- Job: the cooking surface of a three-burner stove. It catches spills, holds the pan grid and seats the shut lid.
- Datum: middle of the stove, z 0 on the body's top. The body is 580 × 350 mm with 32 mm corners and has a 530 × 300 mm opening with 55 mm corners. M4 screws at (±257, ±142).
- Burner cups at (−156, 47), (0, −47) and (156, 47) are 71, 43 and 59 mm across. Their heads, 82, 52 and 64 mm across, go in later and reach full width at z −6. Air must rise round each.
- Grid legs of 5 mm wire stand at z −15.4, at y ±113 and x ±60, ±88 and ±224, with up to 35 N on each.
- A crossbar beneath has its top at z −18.
- The lid's edge, 570 × 340 mm outside and 2.6 mm wide, rests at z 6.
- Holds 0.2 litre of spill. Flame heat and scouring.
- 60,000 a year.

One drawn sheet can do all three jobs without a seam to trap food. I use 0.61 mm DC01, pierced after the draw and enamelled.

A rim 6 mm high carries the lid. Inside it a flat land lies on the body and takes the screws, and then the well drops 16 mm. That puts the floor where the grid legs need it, with its underside 2 mm above the crossbar. The well's walls slope 18 mm over that depth, which makes an easy draw and an easy wipe. The legs stand 8 mm from the foot of the long walls, so the floor hardly bends.

The burner holes are 78.5, 50.5 and 66.5 mm, about 4 mm clear of the cups all round for air. Each has a collar 3 mm high, which stays below the head. With no other hole in the floor, about 96,000 mm² × 3 mm holds 0.29 litre.

The part in CadQuery (millimetres):

```python
"""Tray."""

from math import atan2, degrees
import cadquery as cq

WIDTH, DEPTH, CORNER = 580, 350, 32
BODY_H = 83
SHEET = 0.61
TRIM = 9
KNOB_XS = (-142, 0, 142)
M4_HOLE = 5.2
RIM_INSET, RIM_H, RIM_R = 3, 6, 2.5
LAND_INSET, LAND_RUN, TRAY_R = 12, 8, 4
WELL_INSET, WELL_RUN, WELL_DEPTH, WELL_R = 36, 18, 16, 40  # the grid's corner legs nest in the well's corners
COLLAR_W, COLLAR_H, COLLAR_RUN, AIR_GAP = 7, 3, 7, 4  # round each burner
TRAY_SCREWS = [(sx * (WIDTH / 2 - 33), sy * (DEPTH / 2 - 33)) for sx in (-1, 1) for sy in (-1, 1)]
ENAMEL_ROOM = 0.12  # under the edges of tray and lid
BURNERS = {"Large": (0.85, 82, 36, 5), "Small": (0.5, 52, 22, 3), "Medium": (0.65, 64, 28, 3.7)}
CUP_BORES = {"Large": 66, "Small": 38, "Medium": 54}  # a head cannot enter a smaller cup, and falls into a larger one
SPREAD, STAGGER = 14, 47  # the outer burners stand outboard of their taps and to the rear, the small one to the front: 182 apart
PLACES = {size: (x + side * SPREAD, STAGGER if side else -STAGGER) for size, x, side in zip(BURNERS, KNOB_XS, (-1, 0, 1))}
CUP_WALL = 2.25


def outline(inset, radius=None):
    """Length, width and corner radius of the body's outline, set in."""
    return WIDTH - 2 * inset, DEPTH - 2 * inset, radius or CORNER - inset


def block(inset, top, height, radius=None, taper=0):
    """A block with the body's outline, set in, reaching down from top."""
    length, width, corner = outline(inset, radius)
    return (
        cq.Workplane("XY", origin=(0, 0, top))
        .sketch()
        .rect(length, width)
        .vertices()
        .fillet(corner)
        .finalize()
        .extrude(-height, taper=taper)
    )


def burner_holes():
    """Diameter and place of the tray's hole round each cup."""
    return [(CUP_BORES[size] + 2 * (CUP_WALL + AIR_GAP), *PLACES[size]) for size in BURNERS]


def tray_shell():
    """The tray as drawn, before its skirt is trimmed; z = 0 lies on the body."""
    floor = SHEET - WELL_DEPTH
    shell = block(RIM_INSET, RIM_H, RIM_H + WELL_DEPTH + TRIM / 2).faces(">Z").edges().fillet(RIM_R)
    for inset, radius, run, top, bottom in ((LAND_INSET, None, LAND_RUN, RIM_H, SHEET), (WELL_INSET, WELL_R, WELL_RUN, SHEET, floor)):
        shell = shell.cut(block(inset, top, top - bottom, radius, degrees(atan2(run, top - bottom))))
    for d, x, y in burner_holes():
        collar = cq.Solid.makeCone(d / 2 + COLLAR_W + COLLAR_RUN, d / 2 + COLLAR_W, COLLAR_H, cq.Vector(x, y, floor))
        shell = shell.union(cq.Workplane(obj=collar))

    # the level edges inside the rim
    length, width, _ = outline(LAND_INSET - 1)
    inside = cq.selectors.BoxSelector(
        (-length / 2, -width / 2, floor - 1), (length / 2, width / 2, RIM_H + 1), boundingbox=True
    )
    shell = shell.edges(inside).filter(lambda e: e.BoundingBox().zlen < 0.1).fillet(TRAY_R)
    return shell.faces("<Z").shell(-SHEET)


def tray_holes():
    """Diameter and place of the holes for the burners and the screws; the well's floor has none."""
    return burner_holes() + [(M4_HOLE, x, y) for x, y in TRAY_SCREWS]


tray = tray_shell().cut(block(0, ENAMEL_ROOM, BODY_H).cut(block(LAND_INSET, ENAMEL_ROOM, BODY_H)))
for d, x, y in tray_holes():
    tray = tray.cut(cq.Workplane("XY", origin=(x, y, 0)).circle(d / 2).extrude(BODY_H, both=True))

result = tray
```
